- Flat top edge for the front cover of a driverless vehicle. It closes the gap between cover and deck, stiffens the cover and carries two push buttons.
- Lengths run along the cover's outer face from the middle of the front. Each side is straight for 68 mm, bends with a 170 mm radius through 72°, then runs straight to the seam at 374 mm.
- The cover's wall is 1.5 mm sheet steel; both are painted together.
- The deck, 1.5 mm thick and flush with this part, begins 21 mm inside the outer face.
- Buttons: M7 thread, 9 mm bezel, nut 10 mm across flats; one at 98 mm and one at 126 mm on the right, seen from the front.
- A scanner's collar, 60 mm in diameter, is centred 45 mm inside the outer face at the middle and ends just under this part. Keep 8 mm round it.
- 200 a year. People lean on it.

The ledge is a flat strip that follows the cover, so I laser-cut it from 1.5 mm DC01 and weld it onto the wall's top edge. Flanging the wall itself would mean stretching or gathering metal round the 170 mm corners, which needs a form tool; at 200 a year a separate strip is cheaper. Its edges are brushed round, since hands rest on them.

It is 20 mm wide, which leaves a 1 mm joint to the deck. At 1.5 mm thick it lies flush with it.

In the middle, a notch 62 mm wide leaves only the outer 4 mm of the strip. Its nearest corner is 39.8 mm from the collar's centre, so there is almost 10 mm of air.

The button holes are 7.3 mm and lie 9 mm in from the outer face. There the 10 mm nut turns free of the wall on one side and stays under the strip on the other.

The part in build123d (millimetres):

```python
"""Front ledge. The origin is the vehicle's middle, 371 mm behind the outer face, at the height of the strip's underside; the front is -y.
A run is a length along the outer face from the middle of the front, positive to the right as seen from the front."""

import math
from build123d import *

HALF_WIDTH, HALF_LENGTH = 265, 371
END_FLAT, CORNER_R, CORNER_TURN, BLEND_R = 68, 170, 72, 80
TAPER = (HALF_WIDTH - END_FLAT - BLEND_R - (CORNER_R - BLEND_R) * math.sin(math.radians(CORNER_TURN))) / math.cos(math.radians(CORNER_TURN))
SIDE_FLAT = HALF_LENGTH - CORNER_R + (CORNER_R - BLEND_R) * math.cos(math.radians(CORNER_TURN)) - TAPER * math.sin(math.radians(CORNER_TURN))
QUARTER = [(END_FLAT, None), (CORNER_R * math.radians(CORNER_TURN), CORNER_R), (TAPER, None), (BLEND_R * math.radians(90 - CORNER_TURN), BLEND_R), (SIDE_FLAT, None)]
COVER_T = 1.5
LEDGE_W = 20
SEAM_RUN = 374
HATCH_RUN = 112
BUTTON_RUNS = {"reset": HATCH_RUN - 14, "release": HATCH_RUN + 14}
BUTTON_INSET = 9
SCANNER_NOTCH = 62
CUT = Mode.SUBTRACT


def on_wall(run, inset=0, z=0):
    """A frame on the body's outline: x along the wall, y inward."""
    at, left = Pos(0, -HALF_LENGTH, z), abs(run)
    hand = math.copysign(1, run)
    for length, radius in QUARTER + QUARTER[::-1]:
        part = min(left, length)
        at *= Pos(0, radius) * Rot(Z=hand * math.degrees(part / radius)) * Pos(0, -radius) if radius else Pos(hand * part, 0)
        left -= part
    return at * Pos(0, inset)


def wall_point(run, inset):
    return tuple(on_wall(run, inset).position)[:2]


def rod(d, z0, z1, points=((0, 0),), plane=Plane.XY, mode=Mode.ADD):
    with BuildSketch(plane.offset(z0)) as sketch:
        with Locations(*points):
            Circle(d / 2)
    extrude(sketch.sketch, amount=z1 - z0, dir=plane.z_dir, mode=mode)


def holes(d, z0, z1, points=((0, 0),), plane=Plane.XY):
    rod(d, z0, z1, points, plane, CUT)


def wall_edges(start, end, inset):
    """Lines and arcs along the outline between two runs."""
    marks = [sum(length for length, _ in (QUARTER + QUARTER[::-1])[:k]) for k in (1, 2, 3, 4, 6, 7, 8, 9)]
    runs = [start, *sorted(m for mark in marks for m in (mark, -mark) if start < m < end), end]
    edges = []
    for a, b in zip(runs, runs[1:]):
        first, middle, last = (Vector(wall_point(run, inset)) for run in (a, (a + b) / 2, b))
        straight = ((first + last) / 2 - middle).length < 1e-6
        edges.append(Edge.make_line(first, last) if straight else Edge.make_three_point_arc(first, middle, last))
    return edges


def band(middle, width, outer, inner, z0, z1, mode=Mode.ADD):
    """A strip that follows the outline about a run, between two insets."""
    start, end = middle - width / 2, middle + width / 2
    ends = [Edge.make_line(wall_point(run, outer), wall_point(run, inner)) for run in (start, end)]
    face = Face(Wire(wall_edges(start, end, outer) + wall_edges(start, end, inner) + ends))
    extrude(Pos(Z=z0) * face, amount=z1 - z0, dir=(0, 0, 1), mode=mode)


with BuildPart() as ledge:
    band(0, 2 * SEAM_RUN, 0, LEDGE_W, 0, COVER_T)
    band(0, SCANNER_NOTCH, 4, LEDGE_W, 0, COVER_T, CUT)
    holes(7.3, 0, COVER_T, [wall_point(run, BUTTON_INSET) for run in BUTTON_RUNS.values()])

result = ledge.part
```
